Fixed to the outer face of an upright, this part holds an angle sensor in front of a pendulum shaft and keeps the shaft's bearing in its seat. With the datum where the shaft's axis meets that face, there are M3 inserts at 14.5 mm on either side, a 19.03 mm seat in which the bearing's outer ring ends 8 mm deep and needs 0.4 mm of float, a magnet whose front stands 1.1 mm out of the face on a holder 9.6 mm across, and a duct opening 9.5 to 17.5 mm to the left, seen from outside, and 10 to 24 mm below for the lead. The sensor board is 23 mm square with M2 holes on 16 x 16 mm and a chip 1.5 mm high that should be about 1.4 mm from the magnet; a cover clicks over it all, and 10 sets a year are built.

One print does both jobs, so the sensor is centred by the same seat as the bearing. The spigot is 18.7 mm across and 7.6 mm long, which leaves the ring its 0.4 mm. Its 15 mm bore lets it touch only the outer ring, and the magnet holder turns inside.

The plate's thickness sets the sensor's gap: 4 mm, less 1.5 for the chip and 1.1 for the magnet, leaves 1.4 mm. It is PLA, printed solid on the sensor's face, so that this face is flat and the spigot stands up without support.

The plate is 35 mm wide with a round top, just enough for the M3 heads beside the board. Four holes take M2 inserts. A notch of 16.5 x 7 mm at the foot leads the wires to the duct, and a small groove in each side edge gives the cover something to click into.

CAD program (CadQuery, mm):

```python
"""Sensor mount. z runs from the sensor's seat toward the far bearing, whose outer ring the spigot keeps in.

The origin lies on the shaft's axis, 4 mm out from the upright's face; y is up, and +x is the duct's side.
"""

import cadquery as cq

BODY_W = 116
CORNERS = [(-1, -1), (1, -1), (-1, 1), (1, 1)]  # signs of x and y
M3_CLEAR = 3.4
M2_SEAT = 3
EDGE = 0.4  # bed chamfers and lead-ins
PLAY = 0.3  # taken off the bearing's diameter for the spigot
BEARING_D = 19
BEARING_W = 6
BEARING_Y = 44  # inner faces of the bearings
BEARING_RELIEF = 15  # shoulders touch the outer rings only
END_FLOAT = 0.4  # between the far bearing and its stop, so that nothing preloads the pair
MOUNT_W, MOUNT_DROP, MOUNT_T, MOUNT_SCREW_X = 35, 24, 4, 14.5
MOUNT_NOTCH, MOUNT_NOTCH_X = (16.5, 7), 7.25  # for the lead
SENSOR_HOLES = 16
BEAD, BEAD_L = 0.6, 10  # two beads in the shroud click 0.4 deep into the mount


def four(x, y, *z):
    return [(sx * x, sy * y, *z) for sx, sy in CORNERS]


def row(count, pitch):
    return [pitch * (k - (count - 1) / 2) for k in range(count)]


SENSOR_SCREWS = four(SENSOR_HOLES / 2, SENSOR_HOLES / 2)
MOUNT_SCREWS = [(-MOUNT_SCREW_X, 0), (MOUNT_SCREW_X, 0)]


def arch(width, drop):
    """A half round about the origin on a straight foot."""
    return (
        cq.Workplane("XY")
        .moveTo(-width / 2, -drop)
        .lineTo(width / 2, -drop)
        .lineTo(width / 2, 0)
        .threePointArc((0, width / 2), (-width / 2, 0))
        .close()
    )


notch = (  # the lead's way
    cq.Workplane("XY")
    .box(*MOUNT_NOTCH, MOUNT_T, centered=(True, False, False))
    .translate((MOUNT_NOTCH_X, -MOUNT_DROP, 0))
)
spigot = (
    cq.Workplane("XY")
    .circle((BEARING_D - PLAY) / 2)
    .extrude(MOUNT_T + BODY_W / 2 - BEARING_Y - BEARING_W - END_FLOAT)
    .faces(">Z")
    .edges()
    .chamfer(EDGE)
)
grooves = (  # grooves for the shroud's beads
    cq.Workplane("XZ", origin=(0, -MOUNT_DROP / 2, 0))
    .pushPoints([(x, MOUNT_T / 2) for x in row(2, MOUNT_W)])
    .polygon(4, 2 * BEAD)
    .extrude(BEAD_L / 2 + 1, both=True)
)

mount = (
    arch(MOUNT_W, MOUNT_DROP)
    .extrude(MOUNT_T)
    .cut(notch)
    .faces("<Z")
    .edges()
    .chamfer(EDGE)
    .union(spigot)
    .faces(">Z")
    .workplane(origin=(0, 0, 0))
    .hole(BEARING_RELIEF)
    .pushPoints(MOUNT_SCREWS)
    .hole(M3_CLEAR)
    .pushPoints(SENSOR_SCREWS)
    .hole(M2_SEAT)
    .cut(grooves)
)

result = mount
```
